A cable reel stands on a shelf hung below a vehicle frame. Short posts carry the shelf, and they need bracing against sideways sway when the vehicle bumps over a dock plate.

1. The posts stand in two pairs, one at each end of the reel's well. In each pair the posts are 50 mm square and measure 390 mm over their outer faces.
2. The shelf's top lies 100 mm below the frame's underside.
3. The reel with its cable weighs 30 kg. Allow three times that sideways.
4. The brace goes on the well side of a pair and may stand into the well by 20 mm at most.
5. Frame, posts and shelf are welded mild steel, painted together.
6. One brace for each pair: 48 a year.

Three times 30 kg is about 880 N sideways, or 440 N for each pair of posts. Left alone, the posts would take this in bending at their welded ends.

A flat sheet across both posts turns the opening into a shear panel. I cut it from 1.5 mm S235, 390 × 100, so it covers the full width of both posts and fills the height between shelf and frame. The shear stress is only 440 / (390 × 1.5) = 0.8 MPa, so thickness is a matter of welding and handling, not strength. A diagonal bar would need two fitted ends in a space only 100 mm high.

The sheet takes 1.5 of the 20 mm allowed in the well. It is a plain rectangle without bends or holes, and the same piece serves both ends.

CAD program (CadQuery, mm):

```python
"""Well side, drawn flat: X runs across the vehicle from its middle, Y up from the ground, and Z through the sheet. The shelf's top is at Y = 162."""

import cadquery as cq

RAIL = (50, 100, 2)
HALF = 900
DECK_Z, DECK_T = 364, 2
FRAME_TOP = DECK_Z - DECK_T
FRAME_LOW = FRAME_TOP - RAIL[1]
SHELF_Y = (-HALF, -510)
HANGER_L = 100
SHELF_Z = FRAME_LOW - HANGER_L
SHEET = 1.5

result = (
    cq.Workplane("XY", origin=(SHELF_Y[0], SHELF_Z, 0))
    .rect(SHELF_Y[1] - SHELF_Y[0], FRAME_LOW - SHELF_Z, centered=False)
    .extrude(SHEET)
)
```
